- Drives the hollow input shaft of a robot's slewing reducer; the cable harness passes through the shaft.
- Datum: the shaft's shoulder, z = 0, on the shaft's axis.
- Shaft: 119 mm seat from z 0 to 34, with a key 14 wide standing 3 mm proud from z 14 to 33.
- Mating pinion: module 2.5, 24 teeth, 20° pressure angle, 155 mm away, face from z 4 to 36.
- Room: a round chamber of 270 mm diameter, its roof at z 42.
- Torque on this piece: 108 Nm rated, 271 Nm peak, in both directions, at up to 1,150 rpm.
- Runs in the reducer's oil. It must go on without hammering, since the shaft's bearings are already fitted.
- Yearly need: 20.

The centre distance settles the teeth: 2 × 155 / 2.5 − 24 = 100, with a tip diameter of 255 mm. That leaves 7.5 mm to the chamber wall.

The face is 28 mm wide, from z 6 to 34, so the pinion overlaps it by 2 mm at each side and height errors of up to 2 mm do not matter. At peak, 271 Nm on a 125 mm radius is 2.2 kN at the teeth, and the contact stress is about 600 MPa. Carburised 16MnCr5 at 60 HRC carries that through constant reversals. The blank is turned, broached and hobbed, then hardened, and bore and flanks are ground.

The bore is 0.08 mm under the 119 seat. Heated by 150 °C it grows by 119 × 11.5e-6 × 150 = 0.2 mm and slides on by hand. Nothing on the shaft stops it at z 6: a plain disc would drop to the shoulder, and only 24 of its 28 mm would mesh. So a boss under the disc, 6 mm high, stands on the shoulder and sets the height. The keyway is broached through the boss too; at 140 mm in diameter, the boss keeps nearly 7 mm of metal round it. It overhangs the 128 mm shoulder, 1 mm clear of the reducer's case. The keyway backs up the shrink fit. Apart from the boss, the body is a plain disc, which is simple to clamp for hobbing and grinding.

The part in CadQuery (millimetres):

```python
"""A1 centre gear. Here z = 0 is the toothed disc's lower face, 6 mm above the shaft's shoulder, on which the boss stands."""

import math
import cadquery as cq

A1_MODULE = 2.5
A1_WHEEL = 100
SHRINK = {12: 0.004, 20: 0.02, 25: 0.02, 32: 0.04, 40: 0.04, 119: 0.08}  # off the bore of a keyed hub, by its shaft; the hub is slid on at 170 C, which spares the bearings
BACKLASH = 0.06  # of the module, on each gear
KEYS = {12: (4, 4, 2.5), 20: (6, 6, 3.5), 25: (6, 4, 2.5), 32: (10, 8, 5), 40: (8, 5, 3), 119: (14, 6, 3)}  # by shaft: width, height, depth in the shaft; DIN 6885-1, and small low keys to DIN 6885-3 on the hollow shafts


def polar(r, angle):
    return r * math.cos(math.radians(angle)), r * math.sin(math.radians(angle))


def gear_outline(module, count):
    """Involute teeth of 20 degrees, one of them centred on +x."""
    pitch, backlash = module * count / 2, BACKLASH * module
    base, tip, root = pitch * math.cos(math.radians(20)), pitch + module, pitch - 1.25 * module

    def involute(r):
        a = math.acos(base / r)
        return math.tan(a) - a

    def half(r):
        return math.degrees((math.pi * module / 2 - backlash) / (2 * pitch) + involute(pitch) - involute(r))

    radii = (root, (root + tip) / 2, tip)
    sketch = cq.Workplane("XY")
    for k in range(count):
        a = 360 * k / count
        rise = [polar(r, a - half(r)) for r in radii]
        fall = [polar(r, a + half(r)) for r in radii[::-1]]
        sketch = sketch.lineTo(*rise[0]) if k else sketch.moveTo(*rise[0])
        sketch = sketch.threePointArc(rise[1], rise[2]).lineTo(*fall[0]).threePointArc(fall[1], fall[2])
    return sketch.close()


module = A1_MODULE
count = A1_WHEEL
bore_d = 119
width = 28
hub = 6  # height of the boss, which stands on the shaft's shoulder

r = (bore_d - SHRINK[bore_d]) / 2
boss = cq.Workplane("XY", origin=(0, 0, -hub)).circle(bore_d / 2 + 10.5).extrude(hub)  # leaves metal round the keyway
bore = cq.Workplane("XY", origin=(0, 0, -hub)).circle(r).extrude(hub + width)

gear = (
    gear_outline(module, count)
    .extrude(width)
    .union(boss)
    .cut(bore)
    .edges("%CIRCLE")
    .filter(lambda e: abs(e.radius() - r) < 0.001)
    .chamfer(0.3)
)

# A broached keyway in the hub along z
key_width, key_height, key_depth = KEYS[bore_d]
keyway = cq.Workplane("XY", origin=(0, 0, -hub)).box(
    bore_d / 2 - key_depth + key_height + 0.3, key_width, hub + width, centered=(False, True, False)
)

result = gear.cut(keyway)
```
